Every valve carries a plate with its rating and serial number, riveted to the rim of a pipe flange. It must stay readable for the life of the valve, outdoors and splashed with corrosive cargo.

The rim is 190.5 mm in diameter. Between its rounded edges it has a flat band 15.4 mm wide. Three blind rivets, 2.4 mm with 5 mm heads, go into 2.5 mm holes along the middle of that band: one at the top and one 52° round to each side. The holes are drilled in a casting, so their spacing varies by a few tenths of a millimetre. The plate should lie close to the rim, with no sharp corners to catch gloves. It carries no load. 2,000 a year.

A thin strip that takes the rim's curve is enough, since nothing loads it. I use 304 stainless, 0.5 mm thick, laser cut and then rolled to the rim's radius. It needs no coating that could peel and take the print with it. Ink would not outlast the cargo, so a marking laser engraves the rating and serial number into the outer face while the strip is still flat, 0.1 mm deep and in characters 3 mm high. The strip is then pickled before rolling, since the scale that the laser leaves in the characters would rust. The rating stands on one side of the top rivet and the serial number on the other: 86 mm between rivets, less a 5 mm head, leaves each 81 mm. The program leaves the characters out, because the serial number differs on every tag.

The strip is 11 mm wide, which keeps it inside the 15.4 mm band with about 2 mm to spare on each side. It spans 110°, about 183 mm along the rim, so it runs 3° past the outer rivets.

The middle hole is round, 2.7 mm, and fixes the tag. The outer two are slots, 4 mm long and 2.7 mm wide, and take up the scatter of the drilled holes along the rim. The 5 mm rivet heads still cover them. Corners are rounded to 1.5 mm for the gloves.

CAD program (CadQuery, mm):

```python
"""Tag, lying on the flange's rim. The flange's axis is y and z points up; y = 0 is the centre of the valve's ball, 87 mm from the middle of the strip."""

import cadquery as cq

FLANGE_D = 190.5
TAG_Y, TAG_W, TAG_T, TAG_ANGLE, TAG_CORNER = -87, 11, 0.5, 55, 1.5
RIVET_ANGLES = (-52, 0, 52)
TAG_HOLE = 2.7
TAG_SLOT = 4

r = FLANGE_D / 2
tag = (
    cq.Workplane("YZ")
    .center(0, 0)
    .moveTo(TAG_Y, r + TAG_T / 2)
    .rect(TAG_W, TAG_T)
    .revolve(2 * TAG_ANGLE, (0, 0, 0), (1, 0, 0))
    .rotate((0, 0, 0), (0, 1, 0), -TAG_ANGLE)
)
tag = tag.edges().filter(lambda e: e.Length() < 2 * TAG_T).fillet(TAG_CORNER)
for angle in RIVET_ANGLES:
    place = cq.Workplane("XY", origin=(0, TAG_Y, r))
    hole = place.slot2D(TAG_SLOT, TAG_HOLE) if angle else place.circle(TAG_HOLE / 2)
    tag = tag.cut(hole.extrude(2 * TAG_T, both=True).rotate((0, 0, 0), (0, 1, 0), angle))

# The rating and each tag's own serial number are engraved 0.1 deep in the outer face before rolling, and aren't drawn
result = tag
```
